Design the cover for a 12 g glass sample cell, 12.5 mm square outside. It keeps dust out and slows evaporation but needn't seal, and it must lift off without taking the cell along. Taking the rim as zero, the mouth is 10.4 mm square. Two opposite sides are bevelled to 10.0 mm apart at 0.2 mm down, then run straight; the other two slope evenly inward to 3 mm apart at 5.5 mm down. The rim is a flat land 0.85 mm wide. Liquid stands 8.2 mm down, and there is 7 mm of free height above. The cover meets acetone, ethanol and bleach, and goes through an autoclave at 121 C in place. The run is 5,000 a year, with no budget for a mould.

Any gripping fit risks lifting a 12 g cell, so this lid just rests there: about 0.5 cm³ of PTFE, 1.1 g. PTFE bears the solvents and the autoclave, and it can be milled from sheet without a mould. The flange is cut first, held by the plug's stock, then the plug.

The flange is 12.5 mm square to cover the rim, and 2.2 mm thick, well inside the height allowed. Its corners are rounded to 0.6 mm.

The plug does the centring. Its 6.3 mm nose drops in with about 2 mm a side, and the taper guides it to a 9.8 mm square root, which also limits turning. Seated, it clears the straight sides by 0.27 mm and the slopes by 0.3 mm, measured level, so the flange lands first. Heating to 121 C adds about 0.06 mm a side, which leaves it free. At 2.6 mm deep the plug stays 5.6 mm above the liquid.

CAD program (CadQuery, mm):

```python
"""Lid. Flange above z = 0; the plug below it tapers and ends in a straight nose."""

import cadquery as cq

SIZE = 12.5
MOUTH = 10.4  # square at the rim: across the slopes, and across the straight sides' bevels
FLANGE_T = 2.2
FLANGE_R = 0.6
FLANGE_BEVEL = 0.2
PLUG_H = 2.6
PLUG_PLAY = 0.3  # to each side of the mouth, where the plug meets the flange
PLUG_ROOT = MOUTH - 2 * PLUG_PLAY
NOSE = 6.3  # clears each slope by 0.3, so that the flange lands first
NOSE_H = 0.5
TAPER_H = PLUG_H - NOSE_H

flange = (
    cq.Workplane("XY")
    .rect(SIZE, SIZE)
    .extrude(FLANGE_T)
    .edges("|Z")
    .fillet(FLANGE_R)
    .faces(">Z")
    .edges()
    .chamfer(FLANGE_BEVEL)
)

taper = (
    cq.Workplane("XY", origin=(0, 0, -TAPER_H))
    .rect(NOSE, NOSE)
    .workplane(offset=TAPER_H)
    .rect(PLUG_ROOT, PLUG_ROOT)
    .loft()
)

nose = cq.Workplane("XY", origin=(0, 0, -PLUG_H)).rect(NOSE, NOSE).extrude(NOSE_H)

result = flange.union(taper).union(nose)
```
